At each end of a robot's upper arm, a Ø90 tube meets a joint housing 115.4 mm across, and the screws there need a soft cover that people can safely brush against. Measured from the housing's face, a Ø110 flange reaches to 8 mm. Twelve screw heads stand on it up to 12 mm, inside a 109 mm circle. Twelve more screws lie sunk in the tube, centred at 16 mm. The cover must stay put without fasteners, keep dust off the screws and come away by hand for service. It sees workshop air, oil mist and light knocks. The yearly need is 1,000.

A closed rubber ring that grips by its own stretch needs no fastener and peels back for service. It can't pass the housings, so it must be on the tube before the tube is fitted between them; to bare the screws, it slides back along the tube, at the elbow end once the strap for the gun's hoses is unbuckled. It is moulded in HNBR, which stands up to oil as well as to ozone and ageing. EPDM stands up to ozone and ageing but swells in mineral oil, and wiping doesn't keep a mist off. A swelling of 6% in volume is 2% in length, which is the lip's whole stretch, so a collar in EPDM would work loose. HNBR swells a little too, so it is ordered in a high-nitrile grade that swells by no more than 2% in volume in mineral oil: that is 0.7% in length, and leaves the lip two thirds of its stretch. The wide end has less to spare: it grows from Ø109.2 to Ø109.9 inside, which is still just tight on the Ø110 flange.

It is 24 mm long, enough to cover both rows of screws. The wide end is Ø109.2 inside and is stretched over the Ø110 flange. The narrow lip is Ø88.2 on the Ø90 tube, a stretch of 2%. Between them the inside is a cone that starts just above the screw heads, at 12.2 mm.

Outside, it is moulded at Ø116 and grows to about Ø116.8 when stretched over the flange, so it stands 0.7 mm proud of the housing. From there it slopes down to the lip, which is moulded at Ø93 and grows to about Ø94.7, so only a low edge of about 2.4 mm is left on the tube. Inside and outside both narrow from the wide end, so the core pulls straight out and the mould parts at that face.

The model, in OpenSCAD:

```openscad
// Collar.

$fn = 192;

LARGE_D = 116;
OUT_SCREW_D = 4;
UPPER_D = 90;
UPPER_FLANGE = [110, 8];  // diameter, thickness
COLLAR_BAND = 10;
COLLAR_H = 24;
COLLAR_LIP = 93;
COLLAR_GRIP = 1.8;  // the lip is so much smaller than the tube; in HNBR, as oil mist would swell EPDM until this grip is gone

// A piece that is one revolve of a section, given as [diameter, z] points.
module turned(section) {
    rotate_extrude()
        polygon([for (p = section) [p[0] / 2, p[1]]]);
}

module collar() {
    flange = UPPER_FLANGE[0];
    heads = UPPER_FLANGE[1] + OUT_SCREW_D;
    turned([
        [flange - 0.8, 0],
        [LARGE_D, 0],
        [LARGE_D - 0.4, COLLAR_BAND + 1],
        [COLLAR_LIP, COLLAR_H],
        [UPPER_D - COLLAR_GRIP, COLLAR_H],
        [UPPER_D - COLLAR_GRIP, COLLAR_H - 1.5],
        [flange - 1, heads + 0.2]
    ]);
}

collar();
```
